Two gripping arms of a toy turn on upright posts and must mirror each other's motion. A toothed piece on each post links them; 300,000 a year, with one mould for both sides.

From the post's axis:
- The other post stands 52 mm away and carries the same piece.
- On one side a pinion of module 1 with 10 teeth, shifted by +0.3, drives it at 31 mm, 60° round from the line between the posts.
- Each arm turns 44°. As it opens, the piece turns away from the pinion's side; a fixed rib stops it there, 50° beyond the line between the posts and about 14 mm out.
- Above a round shoulder of 8 mm the post ends in a 6 mm square, 5.8 mm long and drafted to 5.9 mm at its top, under a washer of 9 mm and a screw.
- Tooth force reaches 40 N, torque 1 N m.

At 31 mm from a ten-tooth pinion the pitch circle has 52 teeth, and two such circles also meet at 52 mm. The teeth must cover 60° between the two meshes plus 44° of travel, so a fan of 112° is enough and a full wheel would waste room.

I turn the teeth by a quarter of a pitch from the fan's middle line. A tooth of one piece then faces a gap of the other, and one mould serves both sides.

PA6 is tough against shocks. The teeth are 6 mm wide. To suit the pinion they are shifted by -0.3, which leaves roots of 1.9 mm and a form factor of only 0.3: 40 / (6 x 1 x 0.3) = 22 MPa, about half the yield stress of moist PA6. The square hole has 0.08 mm of play at the square's foot, and 0.18 mm at its top. The piece is 0.2 mm thicker than the post's square is long, so the washer clamps it. A recess leaves a 2 mm floor between hub and rim. Both ends of the fan are straight edges: one meets the rib on one post, the other on the other.

CAD program (CadQuery, mm):

```python
"""Mandible sector. X halves it."""

import math
import cadquery as cq

DRAFT = 1
SHIFT = 0.3
COARSE = 1
SECTOR_Z = 52
COARSE_FACE = 6
POST_SQUARE = 6
SECTOR_HALF = 56


def polar(r, angle):
    return r * math.cos(math.radians(angle)), r * math.sin(math.radians(angle))


def teeth(module, count, shift=0):
    """Outline of involute teeth of 20 degrees with a moulded gear's backlash; the first points along X."""
    pitch, slant = module * count / 2, math.radians(20)
    base, tip, root = pitch * math.cos(slant), pitch + module * (0.92 + shift), pitch - module * (1.25 - shift)

    def roll(r):
        a = math.acos(min(base / r, 1))
        return math.tan(a) - a

    def half(r):
        return math.degrees((math.pi / 2 + 2 * shift * math.tan(slant) - 0.13) / count + roll(pitch) - roll(r))

    low = max(base, root)
    mid = (low + tip) / 2
    outline = cq.Workplane("XY")
    for k in range(count):
        a = 360 * k / count
        start = polar(low, a - half(low))
        outline = outline.lineTo(*start) if k else outline.moveTo(*start)
        outline = (
            outline.threePointArc(polar(mid, a - half(mid)), polar(tip, a - half(tip)))
            .lineTo(*polar(tip, a + half(tip)))
            .threePointArc(polar(mid, a + half(mid)), polar(low, a + half(low)))
        )
    return outline.close()


r = COARSE * SECTOR_Z / 2

fan = (
    cq.Workplane("XY")
    .lineTo(*polar(r + 3, -SECTOR_HALF))
    .threePointArc((r + 3, 0), polar(r + 3, SECTOR_HALF - 2.4))
    .lineTo(*polar(r - 1.8, SECTOR_HALF - 2.4))
    .lineTo(*polar(r - 2.8, SECTOR_HALF))
    .close()
    .extrude(COARSE_FACE)
)

# The pocket narrows downwards from above the top face
pocket = (
    cq.Workplane(cq.Plane((0, 0, COARSE_FACE + 1), (1, 0, 0), (0, 0, -1)))
    .moveTo(*polar(8, 16 - SECTOR_HALF))
    .lineTo(*polar(r - 3.8, 6 - SECTOR_HALF))
    .threePointArc((r - 3.8, 0), polar(r - 3.8, SECTOR_HALF - 6))
    .lineTo(*polar(8, SECTOR_HALF - 16))
    .threePointArc((8, 0), polar(8, 16 - SECTOR_HALF))
    .close()
    .extrude(COARSE_FACE - 1, taper=DRAFT)
)

post = (
    cq.Workplane("XY", origin=(0, 0, -1))
    .rect(POST_SQUARE + 0.08, POST_SQUARE + 0.08)
    .extrude(8)
    .edges("|Z")
    .fillet(0.5)
)

sector = (
    teeth(COARSE, SECTOR_Z, -SHIFT)
    .extrude(COARSE_FACE)
    .rotate((0, 0, 0), (0, 0, 1), 90 / SECTOR_Z)
    .intersect(fan)
    .union(cq.Workplane("XY").circle(6).extrude(COARSE_FACE))
    .cut(pocket)
    .cut(post)
)

result = sector
```
